A barbell dropped on a bare steel arm would ruin its knurling and wake the house. The squat rack's two safety arms therefore need a soft top.

- The arm's top is flat over 42 mm of its width and 207 mm long, measured from its rear end.
- Holes of 8 mm, through a 2 mm painted wall, lie on the middle line at 29, 104 and 179 mm from the rear end. The arm is closed, so nothing can be reached from inside.
- A plate stands up at the front end, leaning away.
- The bar's shaft is 25 to 32 mm thick and may land anywhere along the arm, with 1,000 N at rest and more in a fall. It may also roll or be dragged lengthways.
- Owners should be able to replace a worn pad.
- 20,000 a year.

Rubber takes the knocks, and compression moulding suits a thin, even slab. The pad is 200 × 41 mm and 5 mm thick. It keeps within the arm's 42 mm flat, so no edge hangs over the tube's rounded corners, and it ends about 3 mm short of the front plate.

A rolling bar tries to peel the pad off, so it is held at three points: barbed studs at 25, 100 and 175 mm from its rear end. The 7.8 mm necks are 2.1 mm long, to suit the painted 2 mm wall. The 9.4 mm barbs spread behind it, 0.7 mm a side beyond the hole. They push in from above, need no glue, and can be pulled out again with a worn pad.

The upper edges are rounded by 1.5 mm and the corners by 5 mm, so that a dragged bar finds no edge to lift.

CAD program (FreeCAD, mm):

```python
"""Long pad. Its rear end is at y = 0, 4 mm in front of the arm's rear end; its front points to -Y, and its underside lies on z = 0."""

import FreeCAD as App
import Part
from FreeCAD import Vector

WALL = 2  # of the arm
STUD_D = 7.8
BARB_D = 9.4
BARB_H = 4
PAD_W = 41
PAD_T = 5
LONG_PAD = 200
LONG_STUDS = (25, 100, 175)


def stud():
    """A barbed stud that passes through a tube's wall."""
    neck = WALL + 0.1
    shank = Part.makeCylinder(STUD_D / 2, neck + 1, Vector(0, 0, -neck))
    rim = Part.makeCylinder(BARB_D / 2, 0.5, Vector(0, 0, -neck - 0.5))
    tip = Part.makeCone(3, BARB_D / 2, BARB_H - 0.5, Vector(0, 0, -neck - BARB_H))
    return shank.multiFuse([rim, tip])


length = LONG_PAD
studs = LONG_STUDS

rubber = Part.makeBox(PAD_W, length, PAD_T, Vector(-PAD_W / 2, -length, 0))
upright = [e for e in rubber.Edges if e.BoundBox.ZLength > PAD_T / 2]
rubber = rubber.makeFillet(5, upright)
top = [e for e in rubber.Edges if e.BoundBox.ZMin > PAD_T - 0.01]
rubber = rubber.makeFillet(1.5, top)

rubber = rubber.multiFuse([stud().translated(Vector(0, -y, 0)) for y in studs])

result = rubber.removeSplitter()
Part.show(result)
```
